This part presses a stack of loose A3 sheets onto the fork of a robot gripper while the arm swings. Two arms carry it from above. Datum: the rear screw of the left arm, x to the right, y forward.

- Arms: 15 mm wide, flat underneath, at x = 0 and x = 78. Each has M5 threads at y = 0, 74 and 148.
- Stack below: from x = −296 to 124 and from y = −39 to 258.
- A 5 mm foam pad is glued underneath. No screw may press through it into the paper.
- Clamping force: 830 N, which should be spread without marking the sheets.
- It moves up and down 100 mm at each grip and rides at the arm's far end, so it should be light.
- 200 a year.

The arms stand at the right of the stack, so the plate must reach out to the left to press near its middle. It runs from x = −170 to 106 and from y = −20 to 204, 276 × 224 mm. The force then spreads to 830 / 61,800 = 0.013 MPa, which doesn't mark paper through foam.

Covering the whole sheet would add mass and bend more, without holding better.

The thickness follows from the free side, 162 mm beyond the left arm. At 8 mm of aluminium it sees about 17 MPa and bends 0.4 mm, which the foam evens out.

Six M5 screws go up into the arms. Their heads sink 5.2 mm into counterbores from below, so they stay above the pad, and 2.8 mm of plate remains under them.

It is laser-cut from 6061-T6 sheet, with 12 mm corners that don't catch sheets, then drilled and counterbored.

The model, in FreeCAD:

```python
"""Clamp plate. The datum, the rear screw of the left arm, is at x = -30, y = 196 here; the underside is z = 0."""

import FreeCAD as App
import Part
from FreeCAD import Vector

CLEAR = {3: 3.4, 4: 4.5, 5: 5.5, 6: 6.6, 8: 9, 10: 11, 12: 13.5, 16: 17.5}
SINK = {4: 8, 5: 10, 6: 11, 8: 15, 10: 18, 12: 20, 16: 26}


def clear(level, at, size, depth, sunk):
    """Clearance holes for screws whose heads bear at the level."""
    tools = []
    for x, y in at:
        tools.append(Part.makeCylinder(SINK[size] / 2, sunk, Vector(x, y, level - sunk)))
        tools.append(Part.makeCylinder(CLEAR[size] / 2, sunk + depth, Vector(x, y, level - sunk)))
    return tools


def grid(us, vs):
    return [(u, v) for u in us for v in vs]


def oblong(xs, ys, height, r):
    """A plate on z = 0 with its upright edges rounded by r."""
    box = Part.makeBox(xs[1] - xs[0], ys[1] - ys[0], height, Vector(xs[0], ys[0], 0))
    upright = [e for e in box.Edges if e.BoundBox.ZLength > height / 2]
    return box.makeFillet(r, upright)


CYLINDERS = grid((-30, 48), [80])
CLAMP_PLATE = ((-200, 76), (176, 400))
CLAMP_T = 8
CLAMP_BOLTS = (196, 270, 344)
CLAMP_PLATE_HOLES = clear(5.2, grid([x for x, _ in CYLINDERS], CLAMP_BOLTS), 5, CLAMP_T - 5.2, 5.2)

plate = oblong(*CLAMP_PLATE, CLAMP_T, 12)
plate = plate.cut(CLAMP_PLATE_HOLES).removeSplitter()

result = plate
Part.show(result)
```
